An ankle brace has moving end stops on the face that looks at the shoe. Cloth and fingers must be kept out of them by a cap.

Measured from the ankle axis and the flat face of the arm that carries the cap:

- Two curved slots in the arm reach out to a radius of 19.7 mm.
- A washer, 18 mm across and 1.6 mm thick, lies on the face at the centre. On it sits a domed screw head (M6, ISO 7380), 10.5 mm across at its foot and 3.3 mm high in the middle.
- The foot link's edge, on the same face, comes to 24.4 mm from the axis.
- The soft shoe begins 8 mm from the face.
- The cap turns with the arm, carries no working load, and gets rubbed and wiped.
- It must come off for access to the screw.

Needed: 100 a year.

A round cap covers the slots at every angle, so the shape is one turned profile. Its radius of 22 mm passes the slots by 2.3 mm and clears the foot link by 2.4 mm.

The washer already sits true to the axis, so a recess of 18.4 mm round it centres the cap and no locating holes are needed. The flat ring outside that recess takes adhesive tape, which peels off for service.

Washer and screw head stand 4.9 mm high. The hollow is 5.2 mm deep and the roof 1 mm thick, which makes 6.2 mm in all and stays clear of the shoe. From there the top falls in a broad curve to a 1.2 mm rim, so that cloth slides over it.

PA12 is tough and light enough for a cap that only gets rubbed. Printing makes the stepped hollow in one go, without a mould.

CAD program (CadQuery, mm):

```python
"""Ankle guard."""

import cadquery as cq

ARM_HEAD_R = 22
SHAFT_SCREW_D, SHAFT_WASHER = 6, (6.4, 18, 1.6)  # ISO 7093
GUARD_H, GUARD_ROOM = 6.2, 5.2  # cap over the stops and the shaft's screw

washer, head = SHAFT_WASHER[1] / 2 + 0.2, SHAFT_SCREW_D
profile = (
    cq.Sketch()
    .polygon([
        (0, GUARD_H),
        (head + 3, GUARD_H),
        (ARM_HEAD_R, 1.2),
        (ARM_HEAD_R, 0),
        (washer + 0.4, 0),
        (washer, 0.4),
        (washer, 2),
        (head, 3.5),
        (head / 2, GUARD_ROOM),
        (0, GUARD_ROOM),
        (0, GUARD_H),
    ])
    .vertices(cq.selectors.NearestToPointSelector((head + 3, GUARD_H, 0)))
    .fillet(15)
    .reset()
)

# it centres on the shaft's washer
guard = cq.Workplane("XZ").placeSketch(profile).revolve(360, (0, 0, 0), (0, 1, 0))

result = guard
```
